- Job: the last mechanical stop for the base joint of a bench robot arm. It is spent in a full-speed crash, so that the cast lug that hits it survives.
- Datum: the floor of a well in the base, centred 128.5 mm from the joint's axis. The well is 74 mm along the circle, 20 mm across and 37 mm deep, with two M8 threads in its floor, 128 mm from the axis, 46 mm apart and 13 mm deep.
- At its tip, 130 mm from the axis, the lug passes from 39.5 to 58 mm above the floor. The turning shoulder behind it has a radius of 117.6 mm.
- Each flank carries a glued pad, 4 mm thick, 16 mm wide and 18 mm high. The pad faces must be 20 mm apart.
- Load: 250 N·m of drive torque, either way, without lasting bend.
- Indoors, dry. 400 a year.

The stop has to be stiff against the drive and soft in a crash, so I make it a plain steel blade on a foot. It is laser-cut from 16 mm S355 and zinc-plated. S355 bends a long way before it breaks.

Pad faces 20 mm apart leave 12 mm for the blade. The lug touches about 120 mm from the axis, so the drive presses with 250 / 0.12 = 2.1 kN. The middle of the contact is 33 mm above the end of the root fillet, and the section modulus is 16 × 12² / 6 = 384 mm³. That gives about 180 MPa, half the yield stress.

The blade ends 60 mm above the floor and stands free in the well, so it has length to bend over. Fillets of 4 mm join it to the foot, which is 64 mm long and 12 mm high. Two 9 mm holes are drilled down through the foot from its edge, and M8 x 25 screws then fill the 13 mm of thread.

CAD program (FreeCAD, mm):

```python
"""J1 stop, drawn lying flat: x runs along the circle, y = 0 is the well's floor and +y is up, and z goes through the plate's thickness."""

import FreeCAD as App
import Part
from FreeCAD import Vector

CLEAR = {2.5: 2.9, 3: 3.4, 4: 4.5, 5: 5.5, 6: 6.6, 8: 9, 10: 11}

STOP_FLOOR = 168
STOP_THICK = 16
STOP_FOOT = (32, 12)
STOP_BLADE = 12
STOP_SCREWS = 23
LUG_TOP = 226  # the lug's top at its tip; this and STOP_FLOOR are heights above the base's underside

foot_x, foot_y = STOP_FOOT
blade_x = STOP_BLADE / 2
top_y = LUG_TOP - STOP_FLOOR + 2

STOP_HALF = [(foot_x, 0), (foot_x, foot_y), (blade_x, foot_y), (blade_x, top_y)]
outline = [Vector(x, y, 0) for x, y in STOP_HALF] + [Vector(-x, y, 0) for x, y in reversed(STOP_HALF)]
part = Part.Face(Part.makePolygon(outline + outline[:1])).extrude(Vector(0, 0, STOP_THICK))


def in_hollow(edge):
    """Whether an upright edge stands where the blade meets the foot."""
    c = edge.CenterOfMass
    return abs(abs(c.x) - blade_x) < 0.01 and abs(c.y - foot_y) < 0.01


def upright(shape):
    return [e for e in shape.Edges if e.BoundBox.ZLength > STOP_THICK / 2]


# outer corners, then the hollows between blade and foot
part = part.makeFillet(2, [e for e in upright(part) if not in_hollow(e)])
part = part.makeFillet(4, [e for e in upright(part) if in_hollow(e)])

# screw holes
for x in (-STOP_SCREWS, STOP_SCREWS):
    part = part.cut(Part.makeCylinder(CLEAR[8] / 2, foot_y, Vector(x, 0, STOP_THICK / 2), Vector(0, 1, 0)))

result = part
Part.show(result)
```
